The final filter of an air shower is a pleated pack in a rigid frame, 760 x 610 x 69 mm outside. This part is the frame's top or bottom side, 760 mm long. Two uprights meet it at the corners.

The pack is 757 x 607 mm and 52 mm thick over its potted edges, weighs 1.7 kg and sits in the middle of the depth. Sealant is poured between its edge and the back of the frame, and must be held there while it cures.

Behind, a gasket 10 mm wide runs 2 mm in from the frame's outer edge. In front, two clamps press at 220 mm either side of the middle and reach 16 mm over the frame. The air opening behind the filter is 724 x 574 mm.

A loaded filter sees 400 Pa, which pushes it off its gasket with 173 N, shared by ten clamps. The air is clean and at 5 to 40 °C; nothing may flake or rust. We use 1,600 bars a year.

The bar must hold the pack's edge, carry a gasket behind and take clamps in front. A channel does all three, and its section is constant, so I extrude it in 6063-T6 and saw it to length. It is anodised 10 µm, which cannot flake into the clean air as paint might.

The channel is 69 mm deep with 1.5 mm walls, so the 757 x 607 mm pack just fits between the webs. Its two lips are 20 mm wide. The front one takes the clamps' full 16 mm reach, and the back one gives the 10 mm gasket a flat seat. The clamps' load passes straight from lip to lip through the deep web.

Inside, 7 mm remains between the potted edge and each lip. At the back this forms the trough for the sealant.

Both ends are mitred at 45°, so the lips meet in one plane at the corners and the gasket crosses no step.

CAD program (build123d, mm):

```python
"""HEPA long bar."""

from build123d import *

HEPA_W = 760
HEPA_D = 69
HEPA_LIP = 20
HEPA_WALL = 1.5


def run(section, plane, length, both=True):
    """Extrudes a section, about its plane or from it."""
    with BuildSketch(plane) as profile:
        add(section)
    extrude(profile.sketch, amount=length / 2 if both else length, both=both)


def filter_channel(depth, lip, wall):
    """Extruded section, its back on x = 0."""
    with BuildSketch() as section:
        Rectangle(lip, depth, align=Align.MIN)
        with Locations((wall, wall)):
            Rectangle(lip, depth - 2 * wall, align=Align.MIN, mode=Mode.SUBTRACT)
        fillet(section.vertices().group_by(Axis.X)[0], wall)
    return section.face()


length = HEPA_W
depth = HEPA_D
lip = HEPA_LIP
wall = HEPA_WALL

with BuildPart() as part:
    run(filter_channel(depth, lip, wall), Plane.YZ, length)
    with BuildSketch():
        Trapezoid(length, lip, 45, align=(Align.CENTER, Align.MIN))
    extrude(amount=depth, mode=Mode.INTERSECT)

result = part.part
```
